The cutter motor of a robotic mower moves up and down by 40 mm. Design its carrier. The datum is the motor's mounting face, on its axis, z up; positions are for the highest setting.

- Motor: 52 mm across, 58.5 mm tall, with a 22 mm pilot pointing down and four M4 threads on a 38 mm circle, at 45 degrees to x. Its lead leaves at the top.
- A blade shield is clamped by the same screws, its top at z = -3. It also presses a bellows bead, 28.1 to 30.5 mm in radius, against your underside.
- A fixed guide, 34.2 mm in radius at its tightest, surrounds the part. It has slots 10.3 mm wide on the x axis.
- Two right-hand helical ribs, 3.6 mm thick and of 90 mm lead, lift the part. They span radii of 38 to 43 mm and cross the x axis at z = 85.
- The upper stop is a ring of about 31.3 to 33.5 mm radius at z = 91.5, open over a quarter of its length; the lower one is the floor of the guide's slots, at z = 38.5.

Water from below must not pass the motor. Expect 140 N at the stops. 100,000 a year.

Sliding straight matters most here, so the outside is a true cylinder of 34 mm radius, without draft. Two side halves of the tool form it, and they also form the arms. The inside is drafted instead: the wall grows from 2.3 mm at the top to 3.2 mm near the floor.

PP-GF30 is stiff enough for this and does not swell in wet grass.

The 3 mm floor puts the shield where it belongs and lets one set of screws clamp motor, cup and shield. An O-ring groove 1.15 mm deep runs outside the screw circle. A 1.5 mm cord is squeezed by about a quarter there, and stops water from both the pilot and the screw holes.

Two arms, 10 mm wide and 13 mm high, reach a radius of 42.4 mm. Each has a sloped slot with 0.4 mm of play on its rib. The slope is 19.5 degrees, from 90 / (2π x 40.5). The rim meets the upper stop over three quarters of its edge.

The model, in CadQuery:

```python
"""Motor cup, about the motor's axis. Heights are from the ground, at the highest setting: the motor's mounting face is at z = 89.5."""

import math
import cadquery as cq

CUP_R, CUP_FLOOR, CUP_TOP, ARM = 34, 86.5, 181, (10, 13)
SLEEVE_R = 43
RIB_R = 38
RIB_T = 3.6
LEAD = 90
CUTTER_PCD = 38


def section(*points):
    """A half section (r, z), turned about Z."""
    return cq.Workplane("XZ").polyline(points).close().revolve(360, (0, 0, 0), (0, 1, 0))


RIB_Z = CUP_TOP - ARM[1] / 2  # where the helical ribs pass through the cup's forks

cup = section(
    (11.1, CUP_FLOOR),
    (CUP_R - 1, CUP_FLOOR),
    (CUP_R, CUP_FLOOR + 2),
    (CUP_R, CUP_TOP),
    (CUP_R - 2.3, CUP_TOP),
    (CUP_R - 3.2, CUP_FLOOR + 3),
    (11.1, CUP_FLOOR + 3),
)
# the inside corner between wall and floor
cup = cup.edges("%CIRCLE").edges(cq.selectors.RadiusNthSelector(1)).fillet(1)

arm = (
    cq.Workplane("YZ", origin=(CUP_R - 1.5, 0, RIB_Z))
    .placeSketch(cq.Sketch().rect(*ARM).vertices().fillet(0.5))
    .extrude(SLEEVE_R - CUP_R + 0.9, taper=0.5)
)
slope = math.degrees(math.atan(LEAD / (math.pi * (RIB_R + SLEEVE_R))))
slot = (
    cq.Workplane("YZ", origin=(CUP_R + 0.2, 0, RIB_Z))
    .rect(20, (RIB_T + 0.4) * math.cos(math.radians(slope)))
    .extrude(12, taper=-0.5)
    .rotate((0, 0, RIB_Z), (1, 0, RIB_Z), slope)
)
arm = arm.cut(slot)
depth = SLEEVE_R - CUP_R
for way in (-1, 1):
    hole = cq.Solid.makeCone(
        1.1,
        1.1 - depth * math.tan(math.radians(1)),
        depth,
        cq.Vector(SLEEVE_R, 2 * way, RIB_Z - 3.9 * way),
        cq.Vector(-1, 0, 0),
    )
    arm = arm.cut(cq.Workplane(obj=hole))
cup = cup.union(arm).union(arm.rotate((0, 0, 0), (0, 0, 1), 180))

# O-ring under the motor
cup = cup.cut(
    section(
        (22.7, CUP_FLOOR + 3),
        (22.75, CUP_FLOOR + 1.85),
        (24.75, CUP_FLOOR + 1.85),
        (24.8, CUP_FLOOR + 3),
    )
)
cutter_screws = (
    cq.Workplane("XY", origin=(0, 0, CUP_FLOOR - 1))
    .polarArray(CUTTER_PCD / 2, 45, 360, 4)
    .circle(4.5 / 2)
    .extrude(5)
)

result = cup.cut(cutter_screws)
```
